The arm cuff of a crutch swings in a slotted bracket, and this part is its pivot. Datum: the bracket's outer face on the side the pin enters, with depths measured inward.

- First cheek: 0 to 4.3 mm, hole 4.15 mm.
- Cuff's ears: 4.8 to 8.5 mm and 16.8 to 20.5 mm, holes 4.3 mm.
- Second cheek: from 21.0 mm, with a 4.15 mm blind hole that ends at 24.0 mm.

The space between the ears is open from above. The other side of the bracket must show no hardware.

The forearm loads the cuff with up to 150 N; assume all of it reaches the pivot. The cuff swings through 90 degrees many times a day, in rain. It must be possible to take the pivot out and fit a new cuff, and nothing may strain the plastic cheeks. Make it for 60,000 crutches a year.

A slip-fit pin with a clip meets both demands: it comes out again, and it doesn't spread the cheeks as a pressed pin would. It is cold headed from C10C steel and zinc plated.

At 4 mm across it has 0.15 mm of play in the cheeks. Double shear is only 150 / (2 × 12.6) = 6 MPa, so strength doesn't govern. The shank is 23.8 mm long: 2.8 mm sits in the second cheek, and 0.2 mm stays free at the bottom of the blind hole, so the head always seats.

The head is 7 mm across and 1.5 mm high, with its edge rounded to 1 mm for sleeves and skin.

A groove 3.2 mm in diameter and 0.65 mm wide starts 8.7 mm under the head, just past the first ear. It takes a standard DIN 6799 E-clip, pushed on from above between the ears, where it is out of sight and away from the shear planes. The point has a 0.3 mm chamfer to find the holes.

CAD program (FreeCAD, mm):

```python
"""Hinge pin."""

import FreeCAD as App
import Part
from FreeCAD import Vector

PIN_D = 4
PIN_L = 23.8
PIN_HEAD_D = 7
PIN_HEAD_H = 1.5
PIN_HEAD_R = 1
PIN_POINT = 0.3
GROOVE_D = 3.2
GROOVE_W = 0.65
GROOVE_IN = 8.7

pin = Part.makeCylinder(PIN_D / 2, PIN_L, Vector(0, 0, -PIN_L))
tip = min(pin.Faces, key=lambda f: f.CenterOfMass.z)
pin = pin.makeChamfer(PIN_POINT, tip.Edges)

head = Part.makeCylinder(PIN_HEAD_D / 2, PIN_HEAD_H)
top = max(head.Faces, key=lambda f: f.CenterOfMass.z)
head = head.makeFillet(PIN_HEAD_R, top.Edges)

groove_base = Vector(0, 0, -GROOVE_IN - GROOVE_W)
groove = Part.makeCylinder(PIN_D, GROOVE_W, groove_base).cut(
    Part.makeCylinder(GROOVE_D / 2, GROOVE_W, groove_base)
)

result = pin.fuse(head).cut(groove).removeSplitter()
Part.show(result)
```
